Twenty of these elements in series make a 5 ohm braking resistor, so each must measure 0.25 ohm cold. Output is 20,000 a year.

- Duty: 37 A rms in 150 A pulses; 345 W average; up to 600 °C in moving air.
- Support: two parallel rods, 340 apart, in loose insulating sleeves of 17 mm outside diameter. Each sleeve has 1 mm of diametral play on its rod. Hot, the element outgrows the rods' spacing by about 1.4 mm.
- Current enters at one rod and leaves at the other, through rings 24 mm across, clamped with 5.7 kN.
- The next element is 19.5 mm away, face to like face.
- Insulated channels will grip both long edges. At mid-length, a tongue 3 mm wide passes through the element 8 mm from each edge and mustn't touch it.
- Room, centred between the rods: 390 x 190 mm. Live link bars cross one end, 206 mm from the middle.

To get 0.25 ohm from a broad plate, the current has to take a long, narrow path. I use iron-chromium-aluminium strip, which withstands 600 °C in air and has a resistivity of 1.35 ohm mm²/m.

The plate is 380 x 180 x 0.7 mm. Sixteen slits at 20 mm pitch, opening to alternate edges, leave limbs 18 mm wide and 24 mm bridges. That is about 130 squares: 130 x 1.35/0.7/1,000 = 0.25 ohm. A limb's section is 12.6 mm², so it carries 37/12.6 = 2.9 A/mm².

At 20,000 a year a progressive die pays. The slits are 2 mm wide with round ends, nearly three thicknesses, which keeps the punches sturdy.

The rod holes are 18 mm. Their play on the sleeves, added to the sleeves' own, gives 2 mm between the rods for the 1.4 mm of growth. Two 6 mm holes, 10 mm from the edges, let the tongues pass clear.

The model, in build123d:

```python
"""Grid. A meander from rod to rod; hot, it outgrows the frame by 1.4, within the play round the sleeves."""

from build123d import *

GRID_L, GRID_W, GRID_T, GRID_R = 380, 180, 0.7, 2
SLITS, SLIT_PITCH, SLIT_W, BRIDGE = 16, 20, 2, 24
GRID_HOLE = 18
TONGUE_HOLE, TONGUE_HOLE_AT = 6, 10  # diameter, and its centre's distance from the grid's edge
ROD_D = 170
BOTH = (-1, 1)


def slits():
    """Each slit's place along the grid, and the edge that it opens to."""
    return [((i - (SLITS - 1) / 2) * SLIT_PITCH, BOTH[i % 2]) for i in range(SLITS)]


with BuildPart() as grid:
    with BuildSketch():
        RectangleRounded(GRID_L, GRID_W, GRID_R)
        with Locations(*[(d, edge * BRIDGE) for d, edge in slits()]):
            SlotOverall(GRID_W, SLIT_W, rotation=90, mode=Mode.SUBTRACT)
        with Locations((-ROD_D, 0), (ROD_D, 0)):
            Circle(GRID_HOLE / 2, mode=Mode.SUBTRACT)
        with GridLocations(0, GRID_W - 2 * TONGUE_HOLE_AT, 1, 2):
            Circle(TONGUE_HOLE / 2, mode=Mode.SUBTRACT)
    extrude(amount=GRID_T / 2, both=True)

result = grid.part
```
